- Joins one end of a transformer winding (5 A, sleeved 1.5 mm² lead) to the customer's wires.
- Datum: centre of the plate's underside; y along the plate, z up.
- Two M4 screws at y ±7.8 mm clamp wires on the top face, each tightened to 1.2 N m.
- It slides along y into a plastic groove 23.7 mm long, 9.3 mm wide and 1.85 mm high at its middle (9.05 and 1.6 mm at its ends), which holds it against torque and a 60 N wire pull. The groove is in two halves that meet at y 0, and each takes one end of the plate.
- Below, the groove is open 6.3 mm wide along its middle, and over its full width for 5.6 mm of length at y 0.
- The coil lies 10 mm below one long edge and 14.6 mm below the other. The lead arrives on the deeper side.
- 60,000 a year; indoors.

One stamping does the work of busbar, nuts and solder tag. Brass C260 draws and bends well, and tin plating keeps it solderable.

The plate is 8.8 × 23.4 × 1.5 mm to slide in its groove. Sheet of 1.5 mm holds only two turns of M4, so a collar 1.5 mm long is drawn down at each screw and tapped, for 3 mm of thread. At 1.2 N m the screw pulls about 1,500 N, or 53 MPa over 28 mm² of thread.

The tag is bent down between the screws, flush with the edge on the coil's deeper side. It is 4.8 mm wide, ends 9.5 mm below the underside and has a 2.2 mm eye for the lead. Reliefs of 1.5 mm beside the bend keep it from tearing. They narrow the plate to 4.3 mm, still 6.4 mm² for 5 A.

The model, in CadQuery:

```python
"""Terminal plate."""

import cadquery as cq

WELL_Y = 7.8
PLATE_W, PLATE_L, PLATE_T, PLATE_CORNER_R = 8.8, 23.4, 1.5, 1
COLLAR_H = 1.5  # drawn and tapped
TAG_W, TAG_L, TAG_R, TAG_RELIEF = 4.8, 9.5, 1.5, 1.5  # solder tag
TAG_X = PLATE_W / 2 - PLATE_T  # flush with the plate's edge
EYE_D, EYE_Z, STAMP_R = 2.2, -7, 0.6
SCREW_D = 4

bend_x = TAG_X - TAG_R
relief_x, relief_y = bend_x - TAG_RELIEF, TAG_W / 2 + TAG_RELIEF
wells = [(0, -WELL_Y), (0, WELL_Y)]

plate = (
    cq.Workplane("XY")
    .polyline([
        (-PLATE_W / 2, -PLATE_L / 2),
        (PLATE_W / 2, -PLATE_L / 2),
        (PLATE_W / 2, -relief_y),
        (relief_x, -relief_y),
        (relief_x, -TAG_W / 2),
        (bend_x, -TAG_W / 2),
        (bend_x, TAG_W / 2),
        (relief_x, TAG_W / 2),
        (relief_x, relief_y),
        (PLATE_W / 2, relief_y),
        (PLATE_W / 2, PLATE_L / 2),
        (-PLATE_W / 2, PLATE_L / 2),
    ])
    .close()
    .extrude(PLATE_T)
)
plate = (
    plate.edges("|Z")
    .filter(lambda e: abs(e.Center().x - bend_x) > TAG_RELIEF / 2 and abs(e.Center().y) < WELL_Y)
    .fillet(STAMP_R)
)
plate = plate.edges("|Z").edges(">Y or <Y").fillet(PLATE_CORNER_R)

collars = cq.Workplane("XY").pushPoints(wells).circle((SCREW_D + PLATE_T) / 2).extrude(-COLLAR_H)
plate = (
    plate.union(collars)
    .faces(">Z")
    .workplane(origin=(0, 0, PLATE_T))
    .pushPoints(wells)
    .hole(SCREW_D)
)

# Solder tag, bent down between the screws
bend = (
    cq.Workplane("YZ", origin=(bend_x, 0, 0))
    .center(0, PLATE_T / 2)
    .rect(TAG_W, PLATE_T)
    .revolve(90, (0, -TAG_R - PLATE_T / 2), (1, -TAG_R - PLATE_T / 2))
)
tag = (
    cq.Workplane("YZ", origin=(TAG_X, 0, 0))
    .center(0, -(TAG_R + TAG_L) / 2)
    .rect(TAG_W, TAG_L - TAG_R)
    .extrude(PLATE_T)
    .edges("|X")
    .edges("<Z")
    .fillet(2 * STAMP_R)
    .faces(">X")
    .workplane(origin=(0, 0, EYE_Z))
    .hole(EYE_D)
)

result = plate.union(bend).union(tag)
```
